- Takes one of the screws that hold a cast-epoxy pole down on a steel box.
- Datum: the pole's axis and the underside of its base. Four sit at (±50, ±50).
- An M10 screw comes from below through an 11 mm hole in the sheet, and reaches 13.5 mm into the base.
- Room in the base: a cavity of 58 mm radius on the inside, a seal groove from 81.3 mm radius on the outside, and a height of 32 mm at the rim. Resin must remain on all sides.
- Pull: a line pulls the pole's top with 500 N, 584 mm up. Over 100 mm between screws, and shared by two, that is 1.5 kN.
- It must also withstand the screw's tightening torque.
- Service from -40 to +40 °C.
- 7,200 a year.

Epoxy can't hold a highly loaded thread, so the M10 is cut in a metal insert that is cast into the base. I choose brass: it turns fast, which counts at 7,200 a year, needs no plating, and shrinks in frost more nearly as the resin does than steel.

The insert is 16 mm across its knurl, which takes the tightening torque, and 28 mm long. That leaves 2.6 mm of resin to the seal groove and at least 4 mm above. A plain cylinder could turn in the resin: 50 N m, about what an M10 screw of class 8.8 is tightened with, would put 5 N/mm² of shear on the bond alone, and a trace of cutting oil spoils that. So a straight knurl of 1 mm pitch (DIN 82 RAA) runs from the lower face to 1 mm below the groove, with 50 teeth 0.5 mm high and 18 mm long. At their mean radius of 7.75 mm, 50 N m are 6.5 kN, which press with 14 N/mm² on the resin. The teeth lie so close that they relieve each other, and start cracks less readily than a lone edge. A groove 4 mm wide and 1.5 mm deep holds the insert against pull: between its root and its rounded edge, the shoulder has 44 mm² of flat, so 1.5 kN press with 34 N/mm² on the resin.

The thread is 19 mm deep, 5.5 mm more than the screw needs, and ends where the groove begins, so that full threads never meet the thin section. The hole is blind and keeps resin out. The lower face lies flush with the base: the screw clamps the sheet against brass, not resin. The inner end is rounded by 2 mm, as a sharp edge would start cracks. So would the groove's outer edges, which carry the pull, and they are rounded by 0.5 mm. The corners at its root don't cut into the resin, and stay sharp.

The model, in build123d:

```python
"""Pole insert. The origin is on its own axis, which stands at (±50, ±50) from the pole's; z = 0 is the underside of the pole's base, and +z points up into the resin."""

from math import acos, sin, tan
from build123d import *

def tap_drill(d, pitch=None):
    return round(d - (pitch or COARSE[d]), 1)


ZERO = (0, 0)
COARSE = {3: 0.5, 4: 0.7, 5: 0.8, 6: 1, 8: 1.25, 10: 1.5, 12: 1.75}  # pitches
INSERT_D = 16
INSERT_L = 28
ANCHOR_GROOVE = (9, 5)  # keys an insert in the resin: from its inner end
GROOVE_R = 0.5  # rounds the groove's outer edges, which would start cracks in the resin
KNURL_TEETH = 50  # straight knurl DIN 82 RAA, 1 mm pitch
KNURL_FLANK = 0.7  # its grooves have 90 degrees, and are 0.5 deep
KNURL_L = INSERT_L - ANCHOR_GROOVE[0] - 1  # from the lower face; ends short of the groove's rounded edge


def outline(points):
    """A face through corners (u, v) or (u, v, radius)."""
    runs = []
    for before, corner, after in zip([points[-1], *points], points, [*points[1:], points[0]]):
        here = Vector(corner[:2])
        if len(corner) == 2:
            runs.append([here])
            continue
        a, b = ((Vector(p[:2]) - here).normalized() for p in (before, after))
        half, radius = acos(a.dot(b)) / 2, corner[2]
        runs.append([here + a * (radius / tan(half)), here + (a + b).normalized() * (radius / sin(half) - radius), here + b * (radius / tan(half))])
    edges = []
    for run, following in zip(runs, [*runs[1:], runs[0]]):
        if len(run) == 3:
            edges.append(Edge.make_three_point_arc(*run))
        if (following[0] - run[-1]).length > 1e-6:
            edges.append(Edge.make_line(run[-1], following[0]))
    face = Face(Wire(edges))
    return face if face.normal_at().Z > 0 else -face


def lathe(points):
    """A half section (radius, z) to revolve about Z."""
    return Plane.XZ * outline(points)


def tapped(plane, d, depth, place=ZERO):
    """A blind thread, from a plane along its normal (against it, if the depth is negative); the tap drill goes two pitches deeper."""
    core, floor = tap_drill(d) / 2, abs(depth) + 2 * COARSE[d]
    mouth = Plane(plane.location * Pos(*place) * Rot(180 * (depth < 0), 0, 0))
    revolve(mouth * lathe([ZERO, (d / 2, 0), (d / 2, abs(depth)), (core, abs(depth)), (core, floor), (0, floor + 0.6 * core)]), Axis(mouth.origin, mouth.z_dir), mode=Mode.SUBTRACT)


def anchor(d, length):
    """What a knurled insert takes up in the resin; its inner end is toward +z."""
    low, high = (length - g for g in ANCHOR_GROOVE)
    with BuildPart() as plug:
        revolve(lathe([ZERO, (d / 2, 0), (d / 2, low, GROOVE_R), (d / 2 - 1.5, low), (d / 2 - 1.5, high), (d / 2, high, GROOVE_R), (d / 2, length, 2), (0, length)]))
    return plug.part


d = INSERT_D
length = INSERT_L
thread = 10

with BuildPart() as pole_insert:
    add(anchor(d, length))
    with BuildSketch():
        with PolarLocations(d / 2, KNURL_TEETH):
            Rectangle(KNURL_FLANK, KNURL_FLANK, rotation=45)
    extrude(amount=KNURL_L, mode=Mode.SUBTRACT)
    tapped(Plane.XY, thread, 2 * thread - 1)

result = pole_insert.part
```
